- Needed: a seal between a fan's bracket and the slotted side wall of a tube shaker, so that the fan draws room air and not warm air from inside. 1,500 a year.
- Datum: the fan's axis on the bracket's outer face.
- Bracket: flat steel, reaching 66 mm to each side and 45 mm above the axis. It has a 57 mm fan opening, four 7.5 mm screw heads on a 50 mm square, and a 5.5 mm head 61 mm out on each side.
- Wall: leans with the bracket but is slightly bowed, so the gap varies from 3.8 to 4.4 mm.
- Slots: 20 upright ones, 2 × 64 mm at 6.05 mm pitch. The row's centre is 4 mm nearer the front than the axis.
- The housing is lowered over the seal and slides against it.

The gap is uneven and the wall slides into place, so the seal must be soft and stay on the bracket. A frame die-cut from self-adhesive foam does both, with no tool beyond a steel-rule die.

- **Thickness:** 6 mm free. In a gap of 3.8 to 4.4 mm it is squeezed by 1.6 to 2.2 mm, so it touches everywhere along the bowed wall.
- **Opening:** 84 × 64 mm. It clears the four fan screw heads and uncovers 14 slots; a 64 mm square would uncover 11.
- **Rim:** 12 mm wide. The ribs between slots are about 4 mm wide at 6.05 mm pitch, so 12 mm always covers at least one whole rib, wherever the edge falls. No single slot leads past the rim.
- **Outside:** 108 × 88 mm, which stays on the bracket and inside the two outer screw heads. But it does not cover the whole row of slots, which reaches 62.5 mm to the front of the axis and 54.5 mm to the rear, against the seal's 54 mm. Two slots at the front and 0.5 mm of the rearmost stay open to the inside, so warm air can leave there and be drawn back in through the others. The housing's designer is therefore asked to leave these three slots out of this wall before its mould is made; the fan draws nothing through them from inside the seal. The other 17 reach 50.4 mm to the front and 48.4 mm to the rear, so the seal extends at least 3.6 mm past them.

The part in CadQuery (millimetres):

```python
"""Intake foam."""

import cadquery as cq

INTAKE, INTAKE_RIM, INTAKE_T = (84, 64), 12, 6  # the foam is drawn free


def slab(size, r, height):
    """A rounded rectangle that stands on the XY plane."""
    return cq.Workplane("XY").rect(*size).extrude(height).edges("|Z").fillet(r)


def grown(size, by):
    return size[0] + 2 * by, size[1] + 2 * by


result = slab(grown(INTAKE, INTAKE_RIM), 3, INTAKE_T).cut(slab(INTAKE, 3, INTAKE_T))
```
